A spinning laser head stands up through a robot vacuum's deck. This base hangs under the deck, carries the head's bearing, motor and board, and keeps dust off the belt. 200,000 a year.

Depths are below the deck's underside, places from the head's axis.

- Deck: an opening 74 across for the head; four screw bosses, 2.9 mm screws, radius 49.5 at ±40 and ±135 degrees, ending at depth 8.5.
- Bearing 20 × 32 × 7: depth 0.5 to 7.5; the inner ring stands still.
- Turntable: 69.6 across, down to depth 5.9, with a hub 36 across down to 7.5. Its light fork reads marks at radius 26 through a 2.3 mm gap, down to 7.5; 15 marks a turn, one of them different.
- Motor: 32 across, hangs at (0, 56) from depth 10.5; 6.2 boss, two M2.5 screws 22 apart. Its belt runs at depth 3.5.
- Fixed coil: 16.4 outside, inside the bearing; its two pins run down at (0, ±7.4) to the board.
- Board: top at depth 13.5; 2.2 mm screws at (−19, ±17) and (12, −17). Light passes down the axis to it.

So many features round one axis are cheapest and truest in a single moulding, here ABS. The core forms the tub, and the cavity the board's side.

The floor is 2 mm thick. A wall of the same thickness follows turntable and pulley, 42 mm in radius round the head and 19 round the motor, and rises to the deck, so the belt is closed off from below and from the sides. Four ears reach out to the deck's bosses.

A hollow post takes the bearing's inner ring. It is 19.6 mm across, with six crush ribs out to 20.2, so the fit doesn't hang on an exact diameter. Its 16.6 mm bore holds the fixed coil, and a 6 mm hole in the floor lets the light through.

The marks are moulded teeth, 3 mm high and 1.2 thick. Fourteen span 12 degrees and one spans 6, which shows the zero. The motor's screws sit on small pads, and three 5 mm bosses below carry the board.

CAD program (build123d, mm):

```python
"""Lidar base. z runs up from the floor under the robot, and the deck's underside is at CEILING_Z, 73.5; x and y start at the head's axis."""

import math
from build123d import *

def polar(radius, angle, centre=(0, 0)):
    return centre[0] + radius * math.cos(math.radians(angle)), centre[1] + radius * math.sin(math.radians(angle))


WALL, SKIN = 2, 2.5  # inner walls, and the large outer mouldings
DRAFT = 0.6
SHALLOW = 3  # walls no deeper than this go without draft
INSIDE_R = WALL / 2
RIB_ROOT_R = WALL / 4
CRUSH = 0.2
CLEAR_D = 3.2
SMALL_BOSS_D = 5
SMALL_PILOT_D = 1.75
CHANNEL_Z = 76
CEILING_Z = CHANNEL_Z - SKIN
MOTOR_SEAT = WALL + 0.4
LIDAR_R, LIDAR_Z, LIDAR_EARS = 42, 63, [polar(49.5, a) for a in (40, 135, -135, -40)]
LIDAR_MOTOR, LIDAR_MOTOR_SCREW = (0, 56), 11
LIDAR_BEARING = (20, 32, 7)
LIDAR_BEARING_Z = 66
ANGLE_RING_R = 26
ANGLE_TEETH = 15
TOOTH_ANGLE, INDEX_ANGLE = 12, 6  # one narrow tooth marks zero
COIL_D = (10, 13, 14, 16.4)  # turning coil inside and outside, fixed coil inside and outside
BOARD_T = 1.6
LIDAR_BOARD_Z = 58.4
LIDAR_BOARD_SCREWS = ((-19, 17), (-19, -17), (12, -17))


def shifted(points, by):
    return [(x + by[0], y + by[1]) for x, y in points]


def circles(d, points=((0, 0),)):
    with BuildSketch() as sketch:
        with Locations(*points):
            Circle(d / 2)
    return sketch.sketch


def sector(inner, outer, start, end, centre=(0, 0)):
    angles = start, (start + end) / 2, end
    with BuildSketch() as sketch:
        with BuildLine():
            ThreePointArc(*[polar(outer, a, centre) for a in angles])
            Line(polar(outer, end, centre), polar(inner, end, centre))
            ThreePointArc(*[polar(inner, a, centre) for a in angles[::-1]])
            Line(polar(inner, start, centre), polar(outer, start, centre))
        make_face()
    return sketch.sketch


def wrap(*rounds):
    """The outline of a band drawn tight round circles (centre, radius), given anticlockwise."""
    normals = []
    for (a, ra), (b, rb) in zip(rounds, rounds[1:] + rounds[:1]):
        normals.append(math.degrees(math.atan2(b[1] - a[1], b[0] - a[0]) - math.acos((ra - rb) / math.dist(a, b))))
    with BuildSketch() as sketch:
        with BuildLine():
            for k, (centre, r) in enumerate(rounds):
                turn, (ahead, ahead_r) = (normals[k] - normals[k - 1]) % 360, rounds[(k + 1) % len(rounds)]
                ThreePointArc(*[polar(r, normals[k - 1] + turn * f, centre) for f in (0, 0.5, 1)])
                Line(polar(r, normals[k], centre), polar(ahead_r, normals[k], ahead))
        make_face()
    return sketch.sketch


def bar(a, b, width):
    return wrap((a, width / 2), (b, width / 2))


def pad(sketches, start, end, draft=DRAFT, plane=Plane.XY, mode=Mode.ADD):
    """Extrudes sketches from one level to another; a deep one narrows on its way by the draft."""
    way = plane.z_dir * (end - start)
    faces = [f for s in (sketches if isinstance(sketches, list) else [sketches]) for f in (plane.offset(start) * s).faces()]
    faces = [f if f.normal_at().dot(way) > 0 else -f for f in faces]
    return extrude(faces, way.length, taper=draft if way.length > SHALLOW + 0.01 else 0, mode=mode)


def pocket(sketches, start, end, draft=DRAFT, plane=Plane.XY):
    return pad(sketches, start, end, draft, plane, Mode.SUBTRACT)


def corners(body, inside=True, level=None, plane=Plane.XY):
    """The sharp edges of a body's inside or outside corners: all of them, or those that lie at one level."""
    sides = {}
    for face in body.faces():
        for edge in face.edges():
            sides.setdefault(edge, []).append(face)
    at_level = lambda edge: level is None or all(abs(plane.to_local_coords(edge @ t).Z - level) < 0.001 for t in (0, 0.4, 1))
    hollow = lambda edge: sides[edge][-1].normal_at(edge @ 0.5).cross(sides[edge][0].normal_at(edge @ 0.5)).dot(edge % 0.5)
    return ShapeList(edge for edge in sides if at_level(edge) and (hollow(edge) if inside else -hollow(edge)) > 0.3)


def tub(sketches, start, end, radius=INSIDE_R, plane=Plane.XY, mode=Mode.SUBTRACT):
    """A pocket whose floor meets its walls in a radius; added, a pad with a rounded top edge."""
    with BuildPart(mode=Mode.PRIVATE) as block:
        pad(sketches, start, end, plane=plane)
        if radius:
            fillet(corners(block, False, end, plane), radius)
    add(block.part, mode=mode)


def crush_ribs(inner, outer, at=(0, 0)):
    half = math.degrees(max(0.5, inner / 17) / inner)
    return [sector(inner, outer, a - half, a + half, at) for a in range(30, 360, 60)]


def lidar_outline(inset):
    return wrap(((0, 0), LIDAR_R - inset), (LIDAR_MOTOR, 19 - inset))


def coil_pins(radius):
    return [(0, radius), (0, -radius)]


top, (bore, _, width) = LIDAR_Z + WALL, LIDAR_BEARING
motor_screws = shifted([(LIDAR_MOTOR_SCREW, 0), (-LIDAR_MOTOR_SCREW, 0)], LIDAR_MOTOR)
with BuildPart() as base:
    pad(lidar_outline(0), LIDAR_Z, CEILING_Z)
    pad([bar((0, 0), p, 8) for p in LIDAR_EARS], LIDAR_Z, top)
    tub(lidar_outline(WALL), CEILING_Z, top)
    pad(circles(bore + 3), top, LIDAR_BEARING_Z)
    pad(circles(SMALL_BOSS_D, LIDAR_BOARD_SCREWS), LIDAR_Z, LIDAR_BOARD_Z + BOARD_T)
    fillet(corners(base).filter_by(GeomType.CIRCLE).filter_by(lambda edge: edge.is_closed), RIB_ROOT_R)
    pad(circles(bore - 0.4), LIDAR_BEARING_Z, LIDAR_BEARING_Z + width - 0.3)
    fillet(corners(base, level=LIDAR_BEARING_Z), 0.2)  # within the bearing's chamfer
    pad(crush_ribs(bore / 2 - 0.6, bore / 2 + CRUSH / 2), LIDAR_BEARING_Z, LIDAR_BEARING_Z + width - 1.5, 0)
    pocket(circles(COIL_D[3] + 0.2), LIDAR_BEARING_Z + width, top)
    spans = [(360 * k / ANGLE_TEETH, TOOTH_ANGLE if k else INDEX_ANGLE) for k in range(ANGLE_TEETH)]
    pad([sector(ANGLE_RING_R - 0.6, ANGLE_RING_R + 0.6, start, start + width) for start, width in spans], top, top + SHALLOW)
    pocket(circles(SMALL_PILOT_D, LIDAR_BOARD_SCREWS), LIDAR_BOARD_Z + BOARD_T, top)
    pad(circles(5, motor_screws), top, LIDAR_Z + MOTOR_SEAT)
    holes = [circles(6), circles(1.4, coil_pins(sum(COIL_D[2:]) / 4 - 0.3)), circles(6.3, [LIDAR_MOTOR]), circles(CLEAR_D, LIDAR_EARS)]
    pocket(holes, top, LIDAR_Z)
    pocket(circles(2.8, motor_screws), LIDAR_Z + MOTOR_SEAT, LIDAR_Z)

result = base.part
```
